Two rows of AA cells lie side by side in a robot's battery bay, and this contact joins them in series at the bay's rear wall. From the cells' axes, which are 15.2 mm apart at one height, the bay's roof is 7.4 mm above and 1.3 thick, with a slot 1 x 3 mm midway between the rows, one long side flush with the rear wall's face. Two moulded lips form a groove 0.5 mm deep and 25.7 wide against the wall, from the roof down 12 mm. One row ends in a cell's positive pip; the other bears through a coil spring, 3.8 mm inside diameter, which is soldered on. The spring pushes with about 6 N and the current reaches 1 A. The contact slides in from below and must stay put when the cells are out. Annual quantity: 50,000.

It has to carry 1 A, take solder and slip into a 0.5 mm groove, so it is stamped from 0.3 mm DC01 steel with a nickel finish. Over the 15.2 mm between rows its resistance is about half a milliohm, so copper alloy would gain nothing.

The plate is 25.2 mm wide, which leaves 0.25 mm a side in the groove, and the lips hold both edges. It reaches 7.2 mm above the cells' axes and 5 below, with 1 mm corner radii that lead it in.

Two buttons are embossed 0.8 mm high, 15.2 mm apart. One meets the positive pip. The other, 3.6 mm across at its foot, centres the spring for soldering.

A tab 2.6 mm wide rises from the middle through the roof's slot. It is stamped straight and bent over the roof after fitting, with 4.4 mm lying flat, so the plate cannot drop out. No lead is joined to it.

The model, in FreeCAD:

```python
"""Bridge plate, drawn as fitted, with its tab bent over.

The origin lies midway between the cells' axes, on the rear wall's face; y points up and z away from the wall, towards the cells.
"""

import math
import FreeCAD as App
import Part
from FreeCAD import Vector

BAY_TOP = 25.1
BOX_WALL = 1.3
BOX_TOP = BAY_TOP + BOX_WALL
CELL_Y = 7.6
CELL_Z = 17.7
PLATE_T, PLATE_WIDE, PLATE_BELOW, PLATE_ABOVE, BUTTON_D, BUTTON_H = 0.3, 10, 5, 7.2, 2, 0.8
BRIDGE_WIDE = 2 * CELL_Y + PLATE_WIDE
PLATE_CORNER = 1
TAB_WIDE = 2.6
TAB_LONG = 4.4
TAB_BEND_R = 0.3
wide = BRIDGE_WIDE
buttons = [-CELL_Y, CELL_Y]

bend_at = BOX_TOP - CELL_Z - TAB_BEND_R
plate = Part.makeBox(wide, PLATE_ABOVE + PLATE_BELOW, PLATE_T, Vector(-wide / 2, -PLATE_BELOW, 0))
corners = [e for e in plate.Edges if e.Length < 2 * PLATE_T]
plate = plate.makeFillet(PLATE_CORNER, corners)

# The tab's side view: straight up the plate, round the bend and out along z
x = -TAB_WIDE / 2
outer_r = TAB_BEND_R + PLATE_T
bend_z = outer_r
end_z = bend_z + TAB_LONG
c45 = math.sqrt(0.5)
p1 = Vector(x, 0, 0)
p2 = Vector(x, bend_at, 0)
p3 = Vector(x, bend_at + outer_r, bend_z)
p4 = Vector(x, bend_at + outer_r, end_z)
p5 = Vector(x, bend_at + TAB_BEND_R, end_z)
p6 = Vector(x, bend_at + TAB_BEND_R, bend_z)
p7 = Vector(x, bend_at, PLATE_T)
p8 = Vector(x, 0, PLATE_T)
outer_mid = Vector(x, bend_at + outer_r * c45, bend_z - outer_r * c45)
inner_mid = Vector(x, bend_at + TAB_BEND_R * c45, bend_z - TAB_BEND_R * c45)
profile = Part.Wire([
    Part.LineSegment(p1, p2).toShape(),
    Part.Arc(p2, outer_mid, p3).toShape(),
    Part.LineSegment(p3, p4).toShape(),
    Part.LineSegment(p4, p5).toShape(),
    Part.LineSegment(p5, p6).toShape(),
    Part.Arc(p6, inner_mid, p7).toShape(),
    Part.LineSegment(p7, p8).toShape(),
    Part.LineSegment(p8, p1).toShape(),
])
tab = Part.Face(profile).extrude(Vector(TAB_WIDE, 0, 0))
plate = plate.fuse(tab).removeSplitter()

for x in buttons:
    plate = plate.fuse(Part.makeCone(BUTTON_D / 2 + BUTTON_H, BUTTON_D / 2, BUTTON_H, Vector(x, 0, PLATE_T)))
for x in buttons:
    plate = plate.cut(Part.makeCone(BUTTON_D / 2 + BUTTON_H, BUTTON_D / 2, BUTTON_H, Vector(x, 0, 0)))

result = plate.removeSplitter()
Part.show(result)
```
